An outdoor inspection robot has a wishbone at each wheel that swings in a fork on the chassis. This part is the axis it swings on.

- Fork: two lugs with 8 mm holes, 34 mm over their outer faces and 20.2 mm between them.
- Wishbone: 18 mm wide at the pivot, with a plain bush of 8.02 mm bore and about 9 mm length pressed into each side.
- Motion: 19° in all, back and forth, for the robot's life.
- Load: up to 420 N at one lug, from side and drive forces at the wheel.
- It must stay in place under vibration, yet come out with hand tools when bushes are changed.
- One side of the fork has free room only to 10 mm from the axis and 4.5 mm out from the lug, where the damper's upper end crosses the axis. The damper unscrews with hand tools.
- Rain and grit.
- 800 a year.

The bushes run directly on this pin in the wet, so it is stainless steel, turned in one set-up from bar. 303 cuts freely and needs only passivating.

The shank is 7.97 mm, which leaves 0.05 mm of play in the bushes and slides through the 8 mm lugs. The worst bending is under the middle of a bush, about 9 mm from the middle of the lug: 420 × 9 / 50 mm³ = 76 MPa, well within the steel's strength.

An 11 mm head, 2 mm thick, stops it on the damper's side, stays inside the 10 mm radius and clears the damper's end by 2.5 mm. The pin comes out on this side, so the damper must come off first. On the other side a groove, 6 mm in diameter and 0.8 mm wide, takes a standard E-clip that a screwdriver removes. The groove starts 34.1 mm from the head, so the 34 mm fork is held with at least 0.1 mm to spare and never pinched. A 0.5 mm chamfer leads the tail through the bushes.

The part in CadQuery (millimetres):

```python
"""Upper pin."""

import cadquery as cq

PIN_D = 8
UPPER_HALF = 9
LUG = 8


def pivot_pin(half):
    """Head under z = 0, groove for a DIN 6799 clip of size 6."""
    r, grip = PIN_D / 2 - 0.015, 2 * (half + LUG) + 0.1
    return (
        cq.Workplane("XZ")
        .polyline([(0, -2), (5.5, -2), (5.5, 0), (r, 0), (r, grip), (3, grip), (3, grip + 0.8), (r, grip + 0.8), (r, grip + 2), (r - 0.5, grip + 2.5), (0, grip + 2.5)])
        .close()
        .revolve(360, (0, 0, 0), (0, 1, 0))
    )


result = pivot_pin(UPPER_HALF)
```
